Two small conductors run side by side along the edge of a 73 x 27 mm alumina tile in a transistor module: one distributes the gate signal to two chips, the other collects its return. One part should serve for both, 400,000 a year.

- The free strip of tile is 7 mm wide, between a power conductor and the tile's edge. Leave 1 mm to that conductor, between the two signal conductors, and to all tile edges.
- On the gate side, resistor chips of 1.5 x 1.5 mm are soldered 14 mm to one side of the tile's centre and 12 mm to the other. On the return side, 0.3 mm bond wires are welded.
- A stranded lead, 1.15 mm over its insulation, is soldered flat along each conductor, 21 mm from the centre.
- The current is 0.5 A rms, in pulses of 6 A.
- Copper 0.3 mm thick covers the tile's other face.

Of the 7 mm, three gaps of 1 mm take 3 mm, which leaves 2 mm for each strip. That holds the 1.5 mm resistor with 0.25 mm to spare on each side, and the lead with room for a solder fillet.

The current would allow something much thinner: 6 A in 0.6 mm² is only 10 A/mm². I still use 0.3 mm, because the same thickness on both faces keeps the tile from bending as it cools. For the same reason the strip runs the full 71 mm, although its contacts need less.

It is a plain rectangle blanked from oxygen-free copper strip, with 0.5 mm corner radii, and is brazed on. Having no handed features, it fits either place.

CAD program (build123d, mm):

```python
"""Signal track."""

from functools import cache
from build123d import *

TILE_L = 73
FOIL_T = 0.3
MARGIN = 1
TRACK_R = 0.5
SIGNAL_W = 2
FOIL_L = TILE_L - 2 * MARGIN


def rounded_outline(corners):
    with BuildSketch() as outline:
        Polygon([corner[:2] for corner in corners], align=None)
        for x, y, radius in corners:
            if radius:
                fillet(outline.vertices().sort_by_distance((x, y, 0))[0], radius)
    return outline.sketch


def strip_outline(length, width):
    return [(x * length / 2, y * width / 2, TRACK_R) for x, y in ((-1, -1), (1, -1), (1, 1), (-1, 1))]


def foil(corners):
    with BuildPart() as copper:
        with BuildSketch():
            add(rounded_outline(corners))
        extrude(amount=FOIL_T)
    return copper.part


@cache
def make_signal_track():
    return foil(strip_outline(FOIL_L, SIGNAL_W))


result = make_signal_track()
```
